- Role: side wall of the louvre in a container's end door. It holds the blade ends and stops air and rain from passing round them.
- Datum: back of the door skin, and top of the door's lower rail.
- It stands against a door stile 50 mm deep, behind a rim of skin at least 11 mm wide, between two rails 2,117 mm apart.
- Fourteen blades are welded to it at 145 mm pitch, the first with its foot 8 mm up. They reach up to 160 mm back from the datum. The top one ends in an upright lip 90 mm back, which rises behind the upper rail, 50 mm deep, to 100 mm above that rail's underside.
- A wire screen, 4.4 kg, is welded across the rear edges and must clear the blades.
- Each side carries half of the blades' 50 kg, also when the door slams.
- With the door shut, machinery begins 190 mm behind the datum.
- Outdoors. 480 a year.

The blades brace this wall every 145 mm, so it can be thin: 2 mm S235, laser-cut as a flat strip and painted after the door is welded. The load is small. Half the blades and screen is about 27 kg, or 270 N, passed into the door skin along the weld at its front edge.

The strip is 2,117 mm long, which closes the louvre from rail to rail. But the uppermost blade's lip rises 100 mm higher, behind the upper rail. A strip without more leaves a gap of 40 x 100 mm there at each end of the lip, which lets air and rain round it. So the strip has a tongue at its top, 100 mm high and from 50 to 92 mm back: it stands against the back of the rail, and the lip's end is welded to it. The strip's depth of 164 mm is the blades' 160 plus 4, so the screen lies flat on the rear edge without touching the blade tails. That leaves 26 mm to the machinery for the screen and some movement.

It has no slots or tabs to locate the blades. That keeps one shape for both sides of both doors, but the blades then need a welding fixture to hold their pitch.

The part in CadQuery (millimetres):

```python
"""Leaf cheek. y = 0 is the back of the door skin; z counts from the ground, and the top of the lower rail lies at z = 495."""

import cadquery as cq

BLADE_DEEP = 160
BLADE_RIDGE = 90
CHEEK_T = 2
CHEEK_DEEP = BLADE_DEEP + 4
LEAF_Z = (185, 2712)
LEAF_RAIL = 100
LOCK_RAIL_Z = 395
LEAF_CHEEK_Z = (LOCK_RAIL_Z + LEAF_RAIL, LEAF_Z[1] - LEAF_RAIL)
LEAF_DEEP = 50
TONGUE_Y = (LEAF_DEEP, BLADE_RIDGE + 2)  # from the back of the upper rail to the back of the top blade's lip

result = (
    cq.Workplane("XY", origin=(0, 0, LEAF_CHEEK_Z[0]))
    .box(CHEEK_T, CHEEK_DEEP, LEAF_CHEEK_Z[1] - LEAF_CHEEK_Z[0], centered=(True, False, False))
    .union(
        cq.Workplane("XY", origin=(0, TONGUE_Y[0], LEAF_CHEEK_Z[1]))
        .box(CHEEK_T, TONGUE_Y[1] - TONGUE_Y[0], LEAF_RAIL, centered=(True, False, False))
    )
)
```
